The lid of an oil-filled underwater battery is also its foot: the pack stands on it, upside down, on a flat deck that carries the socket. Positions are from the pack's middle, x lengthwise.

- Case: rim 381 x 133 mm, flat, with 24 M3 threads on a 373 x 125 border and a cell room of 324 x 113, its middle at x = 18.5.
- Inside: a warm circuit board, 220 x 90, with six M3 holes at x = 0 and ±102, y = ±38.
- Plug at x = 150: body 20 mm, inner flange 38, three M3 screws on radius 15 at 0, 130 and 230 degrees. Its nose stands 7 mm out of the lid.
- On the deck, an O-ring of 42 mm bore and 2.5 cord presses round the plug.
- Two 6 mm steel pins at x = 165, y = ±36 stand 13 mm out of the deck. The pack may arrive 3 mm off.
- The foot stands at most 24 mm beyond the rim.
- Oil up to 70 kPa over the sea; an M8 filling hole.

36 a year.

The board needs cooling, so the lid is 6061, milled from a block and anodised; the board's heat passes through it to the deck and the sea.

A flange, 8 mm thick, carries the screws. At 70 kPa each of the 24 takes about 125 N (0.07 × 365 × 117 / 24). A groove of 2.5 x 1.4 in its face holds a 1.8 mm O-ring. Inside the screws the lid rises to 24 mm, so the pack stands on a flat top and the M3 heads stay clear of the deck.

The raised part is hollow, 350 x 106, under an 8 mm roof. Six bosses, 3 mm high, carry the board. At the plug's end the hollow narrows to 56 mm. The metal left there takes the two pin holes, 14 deep, which stay closed to the oil.

Each pin hole begins with a seat, 14 x 5, for a stainless steel bush with a wide mouth, since a pack landing off centre would score aluminium. The plug's screws are countersunk, inside the deck's O-ring. The filling hole is at the far end.

The part in CadQuery (millimetres):

```python
"""Pack lid."""

import math

import cadquery as cq

SIDES = (1, -1)
CLEAR = {3: 3.4, 4: 4.5, 5: 5.5, 6: 6.6, 8: 9, 10: 11, 12: 13.5}  # ISO 273 medium
CAP_HEAD = {3: 5.5, 4: 7, 5: 8.5, 6: 10, 8: 13, 10: 16}  # ISO 4762
SUNK = 0.3  # countersunk heads lie this far under the surface
PACK_HIGH = 159
CASE_HIGH = 135
LID_SIZE, LID_FLANGE, LID_PLATE = (379, 131), 8, 8
LID_BOLT_X, LID_BOLT_Y, LID_ROOM = 186.5, 62.5, (350, 106)
LID_SEAL = (365, 117, 9)  # centre line of the groove: length, width, corner
GROOVE_WIDE, GROOVE_DEEP = 2.5, 1.4  # for 1.8 cord
PACK_PLUG = 150
PLUG_BODY = 20
PLUG_BOLT_R = 15
PLUG_BOLT_TURNS = (0, 130, 230)
GUIDE_X, GUIDE_Y, GUIDE_D, GUIDE_LONG, GUIDE_SEAT, GUIDE_BOSS, GUIDE_BUSH = 165, 36, 6, 18, 5, 8, (14, 5)  # the pins enter 6 before the plug's nose
FILL_X = -150
PACK_BOARD_HOLES = (102, 38)
BOARD_BOSS = 3


def border(x, y, along, across):
    """Screws round a lid: so many along each side, and so many more across each end."""
    return [(-x + 2 * x * k / (along - 1), j * y) for k in range(along) for j in SIDES] + [
        (i * x, -y + 2 * y * k / (across + 1)) for k in range(1, across + 1) for i in SIDES]


def rounded(length, width, radius, high):
    """A block with rounded corners, standing on the case's rim."""
    return (
        cq.Workplane("XY", origin=(0, 0, CASE_HIGH))
        .rect(length, width)
        .extrude(high)
        .edges("|Z")
        .fillet(radius)
    )


def track(size, width, deep):
    """A seal's groove round a lid."""
    outer = rounded(size[0] + width, size[1] + width, size[2] + width / 2, deep)
    inner = rounded(size[0] - width, size[1] - width, size[2] - width / 2, deep)
    return outer.cut(inner)


LID_SCREWS = border(LID_BOLT_X, LID_BOLT_Y, 10, 2)
PACK_GUIDES = [(GUIDE_X, j * GUIDE_Y) for j in SIDES]
PLUG_SCREWS = [
    (PACK_PLUG + PLUG_BOLT_R * math.cos(math.radians(a)), PLUG_BOLT_R * math.sin(math.radians(a)))
    for a in PLUG_BOLT_TURNS
]
PACK_BOARD_SCREWS = border(*PACK_BOARD_HOLES, 3, 0)


def make_pack_lid():
    """The board's heat sink. Drawn foot up; z = 0 is the case's closed side, 135 from the rim."""
    roof, heads, (x, y) = PACK_HIGH - LID_PLATE, CAP_HEAD[3] + 1.5, (LID_ROOM[0] / 2, LID_ROOM[1] / 2)
    boss_x, boss_y = GUIDE_X - GUIDE_BOSS, GUIDE_Y - GUIDE_BOSS
    half = [(-x, y), (boss_x, y), (boss_x, boss_y), (x, boss_y)]
    room = (
        cq.Workplane("XY", origin=(0, 0, CASE_HIGH))
        .polyline(half + [(u, -v) for u, v in half[::-1]])
        .close()
        .extrude(roof - CASE_HIGH)
        .edges("|Z")
        .fillet(8)
    )
    board_plane = cq.Workplane("XY", origin=(0, 0, roof - BOARD_BOSS))
    board_bosses = board_plane.pushPoints(PACK_BOARD_SCREWS).circle(3.5).extrude(BOARD_BOSS)
    board_holes = board_plane.pushPoints(PACK_BOARD_SCREWS).circle(3 / 2).extrude(7.5)

    lid = (
        rounded(*LID_SIZE, 3, LID_FLANGE)
        .faces(">Z")
        .workplane(origin=(0, 0, CASE_HIGH + LID_FLANGE))
        .pushPoints(LID_SCREWS)
        .hole(CLEAR[3])
        .union(rounded(2 * LID_BOLT_X - heads, 2 * LID_BOLT_Y - heads, 6, PACK_HIGH - CASE_HIGH))
        .cut(room)
        .cut(track(LID_SEAL, GROOVE_WIDE, GROOVE_DEEP))
        .union(board_bosses)
        .cut(board_holes)
    )

    top = (0, 0, PACK_HIGH)
    return (
        lid.faces(">Z").workplane(origin=top)
        .pushPoints([(PACK_PLUG, 0)])
        .hole(PLUG_BODY, LID_PLATE)
        .faces(">Z").workplane(origin=top)
        .pushPoints(PLUG_SCREWS)
        .cskHole(CLEAR[3], 2 * (1.12 * 3 + SUNK), 90, LID_PLATE)  # ISO 10642 screws
        .faces(">Z").workplane(origin=top)
        .pushPoints([(FILL_X, 0)])
        .hole(8, LID_PLATE)
        .faces(">Z").workplane(origin=top)
        .pushPoints(PACK_GUIDES)
        .cboreHole(GUIDE_D + 0.2, *GUIDE_BUSH, GUIDE_LONG - GUIDE_SEAT + 1)
    )


result = make_pack_lid()
```
